A rack drive's reducer stands on a 10 mm steel plate that swings 0.9° about an upright pin, to keep its pinion in mesh. This part must steady the plate on the pin. Heights are from the plate's top, other distances from the pin's axis.
- Pin: 16 mm, in two flanged bushes of 18 mm outside diameter, 17 mm long including a 24 × 1.5 mm flange. One enters from under the plate, the other from the top of this part.
- Pinion: the middle of its teeth is 72 mm below. In a stall, 3,200 N of thrust passes to the pin.
- A fixed stay holds the pin's upper end; its underside is at 73.5 mm.
- The reducer's flank is 17 mm to one side, a hood 18 mm to the other. On the hood's side the plate ends 15 mm out.
- The pin must stand parallel to the reducer's axis.
- Needed: 200 a year.

The pinion hangs about 70 mm below the lower bush, so its thrust tries to tilt the plate by 3,200 × 0.07 = 224 Nm. A single bush in a 10 mm plate could not hold that without cocking. The block carries a second bush 66 mm higher, which turns the tilt into 3,200 × 70 / 66 = 3,390 N on the upper bush and 6,590 N on the lower.

It is 71.5 mm high. That leaves 2 mm under the stay, for the 1.5 mm flange and 0.5 mm of play.

The width of 30 mm fits between reducer and hood with 2 and 3 mm to spare, and leaves 6 mm of wall beside the 18 mm bore. The other side is 40 mm.

I saw it from S235 bright flat, which welds to the plate. The hole is drilled small at first. After welding it is bored, then reamed, in one setting with the plate's hole and square to the face that the reducer stands on, because weld shrinkage would tilt a finished bore and a reamer alone would follow the tilt. A lead-in at the top helps the upper bush in.

The block has no room for a fillet along its 40 mm sides: the reducer's flange stands 2 mm from one, and the plate ends flush with the other. In a stall the upper bush's 3,390 N, 64 mm above the plate, puts 217 Nm on the joint. Fillets of 4 mm throat on the two 30 mm ends alone would bear 217,000 / (2 × 4 × 30² / 6) = 181 MPa, too near the 208 MPa allowed. So both 40 mm edges of its foot have a 4 mm × 45° bevel, which is filled with weld and dressed flush before the hole is bored. Each seam carries 217 / 0.026 = 8,350 N, or 104 MPa even if only 2 mm of the throat is sound. The bevels stop 15 − 4 − 9 = 2 mm short of the finished bore.

The part in OpenSCAD (millimetres):

```openscad
// Swing block. It sets the two bushes far enough apart to bear the pinion's overhang.
// Z is the height above the machine's floor, so the plate's top is z = 1188; the pin's axis is x = y = 0.

$fn = 96;

eps = 0.01;

LEAD_IN = 0.5;
MOUNT_T = 10;
CROSS_DRIVE_Z = 1188;
HOOD_BOTTOM = CROSS_DRIVE_Z - MOUNT_T;
MOUNT_ANGLE = [200, 100];
MOUNT_WALL = 15;
SWING_BORE = 18;
SWING_FLANGE = [24, 1.5];
SWING_PLAY = 0.5;
MOUNT_Z = [HOOD_BOTTOM - SWING_FLANGE[1] - MOUNT_WALL, HOOD_BOTTOM - SWING_FLANGE[1]];
STAY_Z = MOUNT_Z[0] + MOUNT_ANGLE[1];
SWING_BAR = [30, 40];
WELD_CHAMFER = 4;
SWING_TOP = STAY_Z - SWING_FLANGE[1] - SWING_PLAY;


// A seat with a lead-in at its mouth. The mouth is at z = 0 and the seat goes down.
module bore(d, depth) {
    rotate_extrude()
        polygon([
            [0, -depth - eps],
            [d / 2, -depth - eps],
            [d / 2, -LEAD_IN],
            [d / 2 + LEAD_IN + eps, eps],
            [0, eps]
        ]);
}


// The long edges of its foot are bevelled for the weld, which is dressed flush.
module pivot() {
    half = SWING_BAR[0] / 2;
    height = SWING_TOP - CROSS_DRIVE_Z;
    difference() {
        translate([0, SWING_BAR[1] / 2, CROSS_DRIVE_Z])
            rotate([90, 0, 0])
                linear_extrude(height = SWING_BAR[1])
                    polygon([
                        [WELD_CHAMFER - half, 0],
                        [half - WELD_CHAMFER, 0],
                        [half, WELD_CHAMFER],
                        [half, height],
                        [-half, height],
                        [-half, WELD_CHAMFER]
                    ]);
        translate([0, 0, SWING_TOP])
            bore(SWING_BORE, SWING_TOP - CROSS_DRIVE_Z);
    }
}

pivot();
```
